Wanted: a housing for the bearings of a breaker's main shaft, one at the rear wall of the tank and one at the front. The same piece must suit both.

Datum: the mounting face on the wall, and the shaft's axis.

- Bearing: self-aligning, 20 x 47 x 14 mm. Its outer ring must sit tight.
- The shaft passes through and is 25 mm thick beside the bearing.
- The wall has two M8 studs, level with the shaft, 48 mm to either side. Behind the bearing the wall covers enough of the outer ring to keep it in.
- A crank turns 19 mm from the mounting face.
- Load across the shaft: about 2.4 kN at the front, from 1.6 kN of the pole links and, at 80° to it, 1.5 kN of the coupler (estimates).
- Dry SF6, 10,000 operations.
- 6,000 housings a year.

At 6,000 a year a die pays for itself, and the shape suits one: a ring with two ears, drafted by 2° and open toward the wall. I cast it in A380. The load is mild for aluminium, as 2,400 N on 47 x 14 mm of seat is 3.6 MPa.

Only the seat needs accuracy. It is bored to 46.98 mm, which holds the ring tight. The casting leaves 0.4 mm or more on the seat's radius for that cut.

The seat is 15 mm deep. The bearing goes in from the wall side against a shoulder and then lies 1 mm below the foot, so it can't lift the housing off the wall. The shoulder's opening of 40 mm leaves ample room round the shaft.

Over all the housing is 17.5 mm high, 1.5 mm clear of the crank. About 7.5 mm of metal surrounds the seat at the foot, and 5 mm above the ears. The ears are 6 mm thick, with 9 mm holes that let the housing be lined up on its studs.

CAD program (OpenSCAD, mm):

```openscad
// Bearing housing.

$fn = 192;

BEARING = [20, 47, 14];
HOUSING_D = 58;
HOUSING_H = 17.5;
HOUSING_MOUTH = 40;
HOUSING_STUD = 48;
HOUSING_EAR = 6;
N7 = -0.02;
CAST_DRAFT = 2;

CROWN_R = 2;
ROOT_R = 1.5;
STUD_HOLE_R = 4.5;
BOTH = [-1, 1];
eps = 0.01;

function lean(height, draft = CAST_DRAFT) = height * tan(draft);

function arc(at, radius, from, to, steps = 16) =
    [for (i = [0 : steps])
        let (angle = from + (to - from) * i / steps)
        at + radius * [cos(angle), sin(angle)]];

// A round end that narrows upwards by the casting draft.
module drafted_end(radius) {
    cylinder(r1 = radius, r2 = radius - lean(HOUSING_EAR), h = HOUSING_EAR);
}

// Two ears and the tangent webs between them and the middle.
module ears() {
    hull() {
        drafted_end(HOUSING_D / 2 + 2);
        for (s = BOTH)
            translate([s * HOUSING_STUD, 0, 0])
                drafted_end(11);
    }
}

// The drafted boss, with its rounded crown and the fillet at its root.
module boss() {
    r = HOUSING_D / 2;
    root_z = HOUSING_EAR + ROOT_R;
    root = [r - lean(root_z) + ROOT_R / cos(CAST_DRAFT), root_z];
    crown_z = HOUSING_H - CROWN_R;
    crown = [r - lean(crown_z) - CROWN_R / cos(CAST_DRAFT), crown_z];

    rotate_extrude()
        polygon(concat(
            [[0, 0], [root[0], 0]],
            arc(root, ROOT_R, 270, 180 + CAST_DRAFT),
            arc(crown, CROWN_R, CAST_DRAFT, 90),
            [[0, HOUSING_H]]
        ));
}

module mouth() {
    floor_z = BEARING[2] + 0.5;
    height = HOUSING_H - floor_z + eps;
    translate([0, 0, floor_z])
        cylinder(r1 = HOUSING_MOUTH / 2, r2 = HOUSING_MOUTH / 2 - lean(height), h = height);
}

module stud_holes() {
    for (s = BOTH)
        translate([s * HOUSING_STUD, 0, -eps])
            cylinder(
                r1 = STUD_HOLE_R + lean(HOUSING_EAR + eps),
                r2 = STUD_HOLE_R - lean(eps),
                h = HOUSING_EAR + 2 * eps
            );
}

module bearing_seat() {
    translate([0, 0, -eps])
        cylinder(d = BEARING[1] + N7, h = BEARING[2] + 1 + eps);
}

module housing() {
    difference() {
        union() {
            ears();
            boss();
        }
        mouth();
        stud_holes();
        bearing_seat();
    }
}

housing();
```
